A tilting gripper hangs from a 240 mm square, 12 mm thick plate with two upright cheeks, 130 mm apart inside and 150 mm long front to back. When the gripper reaches its upright stop, 10 kN presses square to the plate's plane, 167 mm in front of its centre, and the strip of plate between the cheeks needs stiffening against that bending. A round hub of 65 mm radius turns 149 mm above the plate's top, measured to its axis, and leaves 84 mm of room; 60 pieces are needed a year.

The stop force makes 10 × 0.167 = 1.7 kNm, bending the plate front to back. Thicker plate would add weight everywhere, whereas a hollow section along the middle adds depth only where it is missing.

I use a 180 mm length of 50 x 50 x 4 mm S355 section, sawn square at both ends. It is about thirteen times as stiff as the 130 mm strip of plate under it. Even if it took the whole moment alone, it would see about 176 MPa, and the cheeks and plate share it.

The length carries it 15 mm past the cheeks at each end, so that its ends do not line up with theirs. At 50 mm high it stays 34 mm clear of the hub, and 40 mm on either side leaves room for the welding torch. The open ends are closed afterwards with welded caps.

CAD program (CadQuery, mm):

```python
"""Clevis stiffener. Its length runs along x, front to back; the origin is its middle, 25 mm above the plate's top."""

import cadquery as cq

WALL = 4
BAR_W = 50
BAR_R = 8
STIFFENER_LONG = 180


def hollow_section(wide, high, wall, radius):
    return (
        cq.Sketch()
        .rect(wide, high)
        .vertices()
        .fillet(radius)
        .reset()
        .face(
            cq.Sketch()
            .rect(wide - 2 * wall, high - 2 * wall)
            .vertices()
            .fillet(radius - wall),
            mode="s",
        )
    )


def square_bar(start, end):
    return (
        cq.Workplane("YZ")
        .workplane(offset=start)
        .placeSketch(hollow_section(BAR_W, BAR_W, WALL, BAR_R))
        .extrude(end - start)
    )


result = square_bar(-STIFFENER_LONG / 2, STIFFENER_LONG / 2)
```
